- Purpose: insulate one end of a stator tooth and shape the coil where it turns round that end.
- Datum: the tooth's end face for heights, the motor's axis for radii.
- Tooth: 6 mm wide, between 22 and 32 mm from the axis. Film liners on its flanks bring the free faces to 3.28 mm either side of the middle, and to 22.28 and 31.72 mm out.
- Coil: 1.6 mm wire in two layers, five turns then four. Its crossings rise to about 6.4 mm.
- At the motor's rear end, a circuit board rests on the part at 7.2 mm and is soldered there to the coil's ends.
- A bearing of 21 mm radius passes through the bore at assembly.
- Heat: 125 °C lasting, with short peaks above 140 °C.
- Needed: 120,000 a year.

Soldering close by and peaks above 140 °C call for PPS with 40 % glass, which also stays stiff under winding tension. At 120,000 a year it is injection moulded, parting on the face that lies on the tooth.

The coil turns over a saddle 1.65 mm high, with edges of 1.6 mm radius so that the wire isn't bent sharply. An outer wall, 1.1 mm thick and 10 mm wide, stops the turns from sliding outward. It rises to 7.2 mm, clear of the crossings, and so carries the board. The inner cheek is 4.5 mm high and starts 21.7 mm from the axis, which leaves the bearing 0.7 mm.

Two legs, 3 mm long and 0.85 mm thick, straddle the lined tooth. They locate the cap and hold the liners' ends in the corners behind the shoe. The upper walls have 1° of draft and the legs 0.5°.

The model, in CadQuery:

```python
"""Insulator. The cap on one end of a tooth: a saddle for the coil's head between a cheek and a wall, and two legs that straddle the tooth."""

import cadquery as cq

TOOTH_W = 6
TIP_BACK = 22
YOKE_FLAT = 32
LINER = 0.25
LINER_PLAY = 0.03
LINER_R = 0.25
LINED = LINER + LINER_PLAY
SADDLE_H, SADDLE_R, CAP_DRAFT, LEG_T, LEG_L, LEG_OUT = 1.65, 1.6, 1, 0.85, 3, 4.3
CAP_IN, FOOT_H, CHEEK_H, CAP_WALL_T, CAP_WALL_W, CAP_WALL_H = 21.7, 0.9, 4.5, 1.1, 10, 7.2

side, leg, wall = TOOTH_W / 2 + LINED, TIP_BACK + LINED, YOKE_FLAT - LINED
cheek = leg + LEG_T - CAP_IN

insulator = (
    cq.Workplane("XY", origin=(leg, 0, 0))
    .box(wall - leg + CAP_WALL_T / 2, 2 * side, SADDLE_H, centered=(False, True, False))
    .edges("|X and >Z")
    .fillet(SADDLE_R)
)

for x, thick, wide, high in (
    (CAP_IN, cheek, 2 * LEG_OUT, FOOT_H),
    (CAP_IN, cheek, TOOTH_W, CHEEK_H),
    (wall, CAP_WALL_T, CAP_WALL_W, CAP_WALL_H),
):
    insulator = insulator.union(
        cq.Workplane("XY", origin=(x + thick / 2, 0, 0))
        .rect(thick, wide)
        .extrude(high, taper=CAP_DRAFT)
    )

leg_profile = cq.Sketch().rect(LEG_T, LEG_OUT - side).vertices().fillet(LINER_R)
straddle = (
    cq.Workplane("XY", origin=(leg + LEG_T / 2, (side + LEG_OUT) / 2, 0))
    .workplane(invert=True)
    .placeSketch(leg_profile)
    .extrude(LEG_L, taper=CAP_DRAFT / 2)
)
insulator = insulator.union(straddle).union(straddle.mirror("XZ"))

result = insulator
```
